A hollow aluminium arm bar has to slide lengthwise for adjustment and still take its torque from the shaft beside it. This piece sits inside the bar and passes the torque on. Take the shaft's axis as zero, distances running along the bar toward the hand.

The bar is 25 x 40 outside and 21 x 36 inside, where its corners have a 2 mm radius. It slides 57 mm over the piece, and its end plug then comes up to -18. On the other side nothing is in the way before 100. An M8 clamp screw crosses at zero. Two hardened 5 x 24 pins on the bar's centre line, at -13 and 20, must be held here and stand 7.5 out of the bar's shaft-side face. They enter a saddle bored to match within 0.02. The peak is 55 N m. 500 a year, used dry indoors.

Two pins 33 mm apart turn 55 N m into 1.67 kN each. Pressed 14.35 mm deep in 6061, that averages 23 MPa on the hole. The pin's overhang of about 6 mm can raise it to 150 at the mouth, which 6061 still stands, so steel would only add weight.

The section is 20.7 x 35.7, which leaves 0.3 mm of play in the bar. Length is what keeps that play from showing: over 62 mm the bar can rock about 0.3 degrees. The block ends at -17.5, half a millimetre short of the plug at full stroke, so the extra length goes toward the hand, to 44.5.

It is milled from both sides, with both pin holes reamed in one set-up to hold their distance. The M8 screw has an 8.5 mm clearance hole. The bar slides on this piece each time it is adjusted, so its edges are chamfered to keep them from scraping. At 1.5 mm the long edges would still scrape: that leaves faces 17.7 and 32.7 wide, but the bar's flats between its corner radii are only 17 and 32. So the four long edges have 2 mm chamfers, which leave faces 16.7 and 31.7 wide; those at the ends stay at 1.5, clear of the pin hole's lead-in.

The part in OpenSCAD (millimetres):

```openscad
// Drive block.

$fn = 96;

eps = 0.01;

CLEAR_M8 = 8.5;
PIN_TIGHT = 0.03;

BAR_W = 25;
BAR_H = 40;
BAR_WALL = 2;
DRIVE_PIN = 5;
DRIVE_PIN_L = 24;
DRIVE_PIN_SS = [-13, 20];
DRIVE_PIN_OUT = 7.5;
SPIGOT = [BAR_W - 2 * BAR_WALL - 0.3, BAR_H - 2 * BAR_WALL - 0.3, 2.5];
DRIVE_BLOCK_ENDS = [-17.5, 44.5];
DRIVE_BLOCK_EDGE = 1.5;
DRIVE_BLOCK_SIDE = 2;  // chamfer of the long edges, which clears the bar's corner radii

// Blind hole with a lead-in, into which a dowel pin is pressed down to the floor.
module pin_seat(d, depth) {
    bore = d - PIN_TIGHT;
    sink = d + 0.6;  // diameter of the countersink
    lead = (sink - bore) / 2;

    translate([0, 0, -depth])
        cylinder(d = bore, h = depth + 1);
    translate([0, 0, -lead])
        cylinder(r1 = bore / 2, r2 = sink / 2 + eps, h = lead + eps);
}

module outline(inset = 0) {
    length = DRIVE_BLOCK_ENDS[1] - DRIVE_BLOCK_ENDS[0];
    translate([(DRIVE_BLOCK_ENDS[0] + DRIVE_BLOCK_ENDS[1]) / 2, 0])
        offset(r = SPIGOT[2] - inset)
            square([length - 2 * SPIGOT[2], SPIGOT[1] - 2 * SPIGOT[2]], center = true);
}

module blank() {
    hull() {
        linear_extrude(height = SPIGOT[0] - 2 * DRIVE_BLOCK_EDGE, center = true)
            outline();
        linear_extrude(height = SPIGOT[0], center = true)
            outline(DRIVE_BLOCK_EDGE);
    }
}

across = (SPIGOT[0] + SPIGOT[1] - 2 * DRIVE_BLOCK_SIDE) / sqrt(2);

difference() {
    intersection() {
        blank();
        // bevels the long edges only
        rotate([45, 0, 0])
            cube([3 * DRIVE_BLOCK_ENDS[1], across, across], center = true);
    }

    cylinder(d = CLEAR_M8, h = SPIGOT[0] + 2, center = true);

    for (x = DRIVE_PIN_SS)
        translate([x, 0, SPIGOT[0] / 2])
            pin_seat(DRIVE_PIN, DRIVE_PIN_L - DRIVE_PIN_OUT - (BAR_W - SPIGOT[0]) / 2);
}
```
